Sterilising time is set with this knob, on a panel where a round pressure knob sits 69 mm above it. Users wear gloves and should feel which one they hold and see its setting at a glance.

- Timer shaft: 6 mm across, standing 20 mm out of the steel panel. A flat, 4.6 mm across, runs from 8 mm to the end and faces down at mid-travel.
- Under the knob: a 0.8 mm film on the panel, a nut 16 mm across flats reaching 5.8 mm, and a 10 mm bush reaching 7.5 mm. All but the film must be hidden.
- The scale starts 18 mm from the shaft's axis, with marks 9° apart.
- Travel: 135° either way from upright, at 0.02 N m.
- Secured against pulling off; released with a small key from below.
- Indoors, damp, wiped with disinfectant.
- 1,500 a year.

A bar tells the hand what it holds and points at the scale, which a plain round knob would not. The bar is 12 mm wide and 29 mm long at its root and stands 11.5 mm above a round skirt. The torque is so low that grip doesn't govern its size. A line 0.8 mm wide on one end shows which way it points. The bar's ends are otherwise alike, and with a bare groove in the knob's own colour a glance could take the wrong one. So the groove, 0.4 mm deep, is filled with black paint, which stands out from the white ABS. It is a two-part polyurethane paint of a grade made for ABS, which withstands disinfectant once it has cured.

The skirt is 33 mm across at its foot. It covers nut and bush and ends 1.5 mm short of the scale.

The knob is moulded in ABS and hollow, with walls of about 2 mm except at the set screw, because a solid 12 mm bar would sink as it cooled. The bar tapers 1.5° a side so that it leaves the mould. The hub for the shaft is wider than the hollow in the bar, so it merges with the bar's sides and is braced by them.

The D-shaped bore grips the shaft closely over its last 5 mm. An M3 set screw bears on the flat. Its hole is drilled through the bar's lower end after moulding, which saves a side core.

The screw has no boss of its own. One as long as the screw would fill the bar from side to side, 6 mm thick, and the bar would sink there. The hub's own wall, about 3 mm thick at the flat, sinks far less and holds six turns of the thread. The rest of the screw stands in the hollow, where the key reaches it through the drilled hole. That is enough for a lightly tightened screw that only keeps the knob from pulling off, since the D-shaped bore takes the torque.

The model, in CadQuery:

```python
"""Timer knob. z runs out of the panel from the knob's foot, 1.5 mm above the steel; y points up at mid-travel."""

import math

import cadquery as cq

SHAFT_D, SHAFT_FLAT, SHAFT_END = 6, 4.6, 20
KNOB_Z = 1.5
KNOB_D = 31
KNOB_WALL = 2
KNOB_HUB = 7
KNOB_SEAT = 5
GRUB_Z, GRUB_Y = 14.5, SHAFT_FLAT - SHAFT_D / 2 + 6  # an M3 x 6 set screw on the flat, from below


def turned(profile):
    """A body of revolution about z from its (r, z) outline."""
    return cq.Workplane("XZ").polyline(profile).close().revolve(360, (0, 0, 0), (0, 1, 0))


def rod(d, low, high):
    """A rod on the set screw's axis, outwards from the shaft."""
    return (
        cq.Workplane("XZ", origin=(0, 0, GRUB_Z))
        .workplane(offset=low)
        .circle(d / 2)
        .extrude(high - low)
    )


def flatted(low, high, grow=0, draft=0):
    """The 6 mm shaft with its flat."""
    r = (SHAFT_D + grow) / 2
    flat = SHAFT_FLAT - SHAFT_D / 2 + grow / 2
    inward = (high - low) * math.tan(math.radians(draft))
    shaft = turned([(0, low), (r, low), (r - inward, high), (0, high)])
    above_flat = (
        cq.Workplane("YZ")
        .polyline([(-flat, low), (SHAFT_D, low), (SHAFT_D, high), (inward - flat, high)])
        .close()
        .extrude(SHAFT_D, both=True)
    )
    return shaft.intersect(above_flat)


def knob_hub():
    """Its own wall holds the set screw, since a boss would fill the bar."""
    hub = turned([(0, KNOB_HUB), (4.7, KNOB_HUB), (4.9, SHAFT_END - KNOB_Z), (0, SHAFT_END - KNOB_Z)])
    return (
        hub.cut(flatted(KNOB_HUB, SHAFT_END - KNOB_Z - KNOB_SEAT, 0.4, 1))
        .cut(flatted(KNOB_HUB, SHAFT_END - KNOB_Z, 0.15))
    )


def index_line(top):
    """The line that a knob is read by: a groove, filled with black paint."""
    return (
        cq.Workplane("XY")
        .box(0.8, KNOB_D / 4, 0.4, centered=False)
        .translate((-0.4, KNOB_D / 4, top - 0.4))
    )


def timer_knob_body(inset):
    """A low round skirt with a bar to turn it by."""
    skirt_top = KNOB_HUB + KNOB_WALL - inset
    skirt = turned([
        (0, 0),
        (KNOB_D / 2 + 1 - inset, 0),
        (KNOB_D / 2 + 0.5 - inset, skirt_top),
        (0, skirt_top),
    ])
    outline = (
        cq.Sketch()
        .rect(12 - 2 * inset, KNOB_D - 2 - 2 * inset)
        .vertices()
        .fillet(4.5 - inset)
    )
    bar = (
        cq.Workplane("XY")
        .workplane(offset=KNOB_HUB - 1)
        .placeSketch(outline)
        .extrude(SHAFT_END - KNOB_Z + KNOB_WALL - inset - KNOB_HUB + 1, taper=1.5)
    )
    return skirt.union(bar)


def timer_knob_moulding():
    return (
        timer_knob_body(0)
        .faces(">Z")
        .edges()
        .fillet(1.5)
        .cut(timer_knob_body(KNOB_WALL))
        .cut(index_line(SHAFT_END - KNOB_Z + KNOB_WALL))
        .union(knob_hub())
    )


moulding = timer_knob_moulding()

result = moulding.cut(rod(3, 0, GRUB_Y + 1)).cut(rod(3.3, GRUB_Y + 1, KNOB_D))
```
